- Trim piece that leads the top of a plastic tower casing up into a steel mast, so that no open step collects dirt.
- Datum: the casing's top edge, 1 mm ahead of the mast's front face.
- The casing's top is flat here; it rises toward the mast at 16.4° and falls 3° outward from the middle. The piece is bonded to it.
- The mast's front is vertical and 56 mm wide, with rounded corners.
- The casing is split along the middle with a 0.5 mm gap. Each half carries its own piece, so the halves still come apart.
- No load beyond wiping. Room indoors, cleaned daily.
- 400 a year.

This is a small profile with the same section all along, so I cut it from 25 mm ABS, the casing's own kind of plastic, and bond it on. It is too narrow to be drawn up out of the casing's sheet.

The foot is 22 mm long and 2 mm thick, enough for a glue joint and thin at its front edge. From there a 24 mm radius sweeps up to a lip about 21 mm high. The rear edge leans 16.3° from square to the foot. That cancels the casing's slope, so the edge stands parallel to the mast. It stands about 1 mm off it, though, which leaves a slot 21 mm deep, open at the top and at both sides of the mast, where dirt would collect and no cloth reaches. So once both halves are on, the slot is closed along the lip and down both outer ends with a bead of neutral-cure silicone. The bead is cut through before the casing comes off, and laid anew when it is back on.

Each piece is 25 mm wide at the lip and 23.9 mm at the foot. Two of them, set 0.5 mm apart, span the flat of the mast's front and end on its rounded corners, under 4 mm short of its sides. The inner end is milled to a 3° bevel that takes 21 × tan 3° = 1.1 mm off at the foot and nothing at the lip. Square ends would lean apart on a top that falls 3° outward: the seam would be 0.5 mm at the foot but 0.5 + 2 × 21 × sin 3° = 2.7 mm at the lip, an open wedge that collects dirt. With the bevel both inner ends stand upright, and the seam is 0.5 mm all the way up. So there is a left and a right piece, 200 of each a year. The model below is the left one; the right one is its mirror image.

The part in CadQuery (millimetres):

```python
"""Mast blend. Runs a tower shell's top up into the mast; a bonded piece, too narrow to be drawn from the sheet.
Drawn on its side: the origin is on the casing's top edge, x runs toward the mast along the casing's top, y stands up from it, z runs outward from the middle.
This is the left piece; the right one is its mirror image. Silicone closes the slot between the rear edge and the mast once the casing is on."""

import cadquery as cq

MAST_BLEND, MAST_BLEND_W = [(0, 0), (6, 20.5), (4, 21), (-1.5, 2, 24), (-22, 2), (-22, 0)], 25
TOP_FALL = 3  # degrees by which the casing's top falls outward

x, y, radius = MAST_BLEND[3]
blend = (
    cq.Workplane("XY")
    .polyline([corner[:2] for corner in MAST_BLEND])
    .close()
    .extrude(MAST_BLEND_W)
    .edges(cq.selectors.NearestToPointSelector((x, y, MAST_BLEND_W / 2)))
    .fillet(radius)
)

# bevels the inner end from the lip down, so that it stands upright on the casing
bevel = (
    cq.Workplane("XY", origin=(*MAST_BLEND[2], 0))
    .transformed(rotate=(-TOP_FALL, 0, 0))
    .rect(60, 60)
    .extrude(-5)
)

result = blend.cut(bevel)
```
